- Two of these surround a seam between two links of a robot arm and pull the links' end faces together. They go on from the side, once both links are in place.
- Datum: the seam's plane and axis.
- Each link ends in a flange with a rim 126 mm across and 3 mm thick. Behind the rim its flank slopes by 15° down to a root 120 mm across. The mating faces reach from 86 to 126 mm.
- Load: 330 N m of bending across the seam, and the faces must stay shut.
- Axial room: 12 mm, centred on the seam.
- A rubber ring lies round the pair, on a diameter of 148 mm.
- The pair must open again for service, with tools from outside.
- Indoors, 0 to 50 °C. Every gram is carried by the arm.
- 24,000 a year.

To keep the faces shut under 330 N m takes about 14 kN. A V-groove multiplies the pull of small screws: two M5 at 4 N m pull 4 kN each, and on 15° flanks that becomes about 29 kN. The groove's floor stands 0.6 mm clear of the rims, so only the flanks bear.

Each half has a screw seat at one end and an M5 thread at the other, so one shape serves both sides. The counterbore leaves side walls of only 0.8 mm and a web under 0.5 mm to the groove. I estimate 350 MPa in the steel beside the screw's head, so the part is 42CrMo4, which yields at 750 MPa; 6061 aluminium would give way.

It is turned as a full ring, which keeps the flanks true, then parted with a 2.5 mm cutter; that slit is the room for tightening. The width of 10.8 mm leaves 0.6 mm at each side. Eighteen 6 mm holes between the screws take out weight.

CAD program (FreeCAD, mm):

```python
"""Shoulder clamp half."""

import math
import FreeCAD as App
import Part
from FreeCAD import Vector

sin = lambda degrees: math.sin(math.radians(degrees))
cos = lambda degrees: math.cos(math.radians(degrees))
tan = lambda degrees: math.tan(math.radians(degrees))
polar = lambda r, degrees: (r * cos(degrees), r * sin(degrees))
EDGE_BREAK = 0.3
PITCH = {2.5: 0.45, 3: 0.5, 4: 0.7, 5: 0.8, 6: 1, 8: 1.25, 10: 1.5}
CLEARANCE = {2.5: 2.9, 3: 3.4, 4: 4.5, 5: 5.5, 6: 6.6, 8: 8.5}
RUBBER = 1.5
VEE_ANGLE = 15
VEE_LAND = 3
VEE_DEPTH = 3
VEE_INSET = 12.5
VEE_HALF_BAND = 6
CLAMP_GAP = 0.6  # on each side, within the 12 mm of axial room
CLAMP_WIDTH = 2 * (VEE_HALF_BAND - CLAMP_GAP)
CLAMP_RELIEF, CLAMP_LIP_RELIEF, CLAMP_ROOT = 0.6, 0.8, 0.5
CLAMP_SPLIT = 2.5  # the width of the cutter that parts the ring
CLAMP_SCREW_INSET = 7.7
CLAMP_SEAT, CLAMP_COUNTERBORE, CLAMP_FLAT, CLAMP_FLAT_ROOT = 10, 9.2, 3, 2
CLAMP_THREAD = 10
CLAMP_HOLE, CLAMP_HOLE_INSET, CLAMP_HOLE_PITCH, CLAMP_HOLE_SPAN = 6, 5.7, 8, (40, 154)  # lightening holes between the two screws

r = 75.5  # the joint's outer radius
vee_r = r - VEE_INSET
vee_root_r = vee_r - VEE_DEPTH


def outline(points):
    """A face in XY through corners (u, v). A third number rounds that corner, or chamfers it if it is negative."""
    corners = []
    for before, (u, v, *size), after in zip(points[-1:] + points[:-1], points, points[1:] + points[:1]):
        p = Vector(u, v, 0)
        a = (Vector(before[0], before[1], 0) - p).normalize()
        b = (Vector(after[0], after[1], 0) - p).normalize()
        if not size:
            corners.append([p])
        elif size[0] < 0:
            corners.append([p - a * size[0], p - b * size[0]])
        else:
            half = math.degrees(a.getAngle(b)) / 2
            leg = size[0] / tan(half)
            corners.append([p + a * leg, p + (a + b).normalize() * (size[0] * (1 / sin(half) - 1)), p + b * leg])
    edges = []
    for here, there in zip(corners, corners[1:] + corners[:1]):
        if len(here) == 3:
            edges.append(Part.Arc(*here).toShape())
        elif len(here) == 2:
            edges.append(Part.LineSegment(*here).toShape())
        if (there[0] - here[-1]).Length > 1e-6:
            edges.append(Part.LineSegment(here[-1], there[0]).toShape())
    return Part.Face(Part.Wire(edges))


def section(points):
    """Half the section of a turned piece, through corners (r, z)."""
    return outline(points).rotated(Vector(0, 0, 0), Vector(1, 0, 0), 90)


def turned(points):
    return section(points).revolve(Vector(0, 0, 0), Vector(0, 0, 1), 360)


def tap_drill_depth(d, depth):
    return depth + 3 * PITCH[d]


def blind_thread(d, depth):
    """The room of a blind tapped hole under z = 0: thread, tap drill and its point."""
    core, deep = (d - PITCH[d]) / 2, tap_drill_depth(d, depth)
    return turned([(0, 1), (d / 2, 1), (d / 2, -depth), (core, -depth), (core, -deep), (0, -deep - core * tan(31))])


def clamp_profile():
    half, lip, floor = CLAMP_WIDTH / 2, vee_root_r + CLAMP_LIP_RELIEF, vee_r + CLAMP_RELIEF
    flank = lambda at: VEE_LAND + (vee_r - at) * tan(VEE_ANGLE)
    return [(lip, -half), (r - RUBBER, -half, -EDGE_BREAK), (r - RUBBER, half, -EDGE_BREAK), (lip, half), (lip, flank(lip)), (floor, flank(floor), CLAMP_ROOT),
            (floor, -flank(floor), CLAMP_ROOT), (lip, -flank(lip))]


def clamp_holes():
    hole_r, (first, last) = r - CLAMP_HOLE_INSET, CLAMP_HOLE_SPAN
    steps = int(hole_r * math.radians(last - first) / CLAMP_HOLE_PITCH)
    return [polar(hole_r, first + (last - first) * k / steps) for k in range(steps + 1)]


screw = r - CLAMP_SCREW_INSET
clamp = turned(clamp_profile())
clamp = clamp.common(Part.makeBox(2 * r, r, 2 * CLAMP_WIDTH, Vector(-r, CLAMP_SPLIT / 2, -CLAMP_WIDTH)))

# clearance hole and counterbore of one screw
clamp = clamp.cut(Part.makeCylinder(CLEARANCE[5] / 2, r, Vector(screw, 0, 0), Vector(0, 1, 0)))
counterbore = turned([(0, 0), (CLAMP_COUNTERBORE / 2, 0, CLAMP_ROOT), (CLAMP_COUNTERBORE / 2, r), (0, r)])
counterbore = counterbore.rotated(Vector(0, 0, 0), Vector(1, 0, 0), -90).translated(Vector(screw, CLAMP_SEAT, 0))
clamp = clamp.cut(counterbore)

flat = [(screw + CLAMP_FLAT, CLAMP_SEAT, CLAMP_FLAT_ROOT), (r, CLAMP_SEAT), (r, r), (screw + CLAMP_FLAT, r)]
clamp = clamp.cut(outline(flat).translated(Vector(0, 0, -CLAMP_WIDTH)).extrude(Vector(0, 0, 2 * CLAMP_WIDTH)))

clamp = clamp.cut([Part.makeCylinder(CLAMP_HOLE / 2, 2 * CLAMP_WIDTH, Vector(x, y, -CLAMP_WIDTH)) for x, y in clamp_holes()])

# thread for the other screw
thread = blind_thread(5, CLAMP_THREAD).rotated(Vector(0, 0, 0), Vector(1, 0, 0), 90)
clamp = clamp.cut(thread.translated(Vector(-screw, CLAMP_SPLIT / 2, 0)))

result = clamp.removeSplitter()
Part.show(result)
```
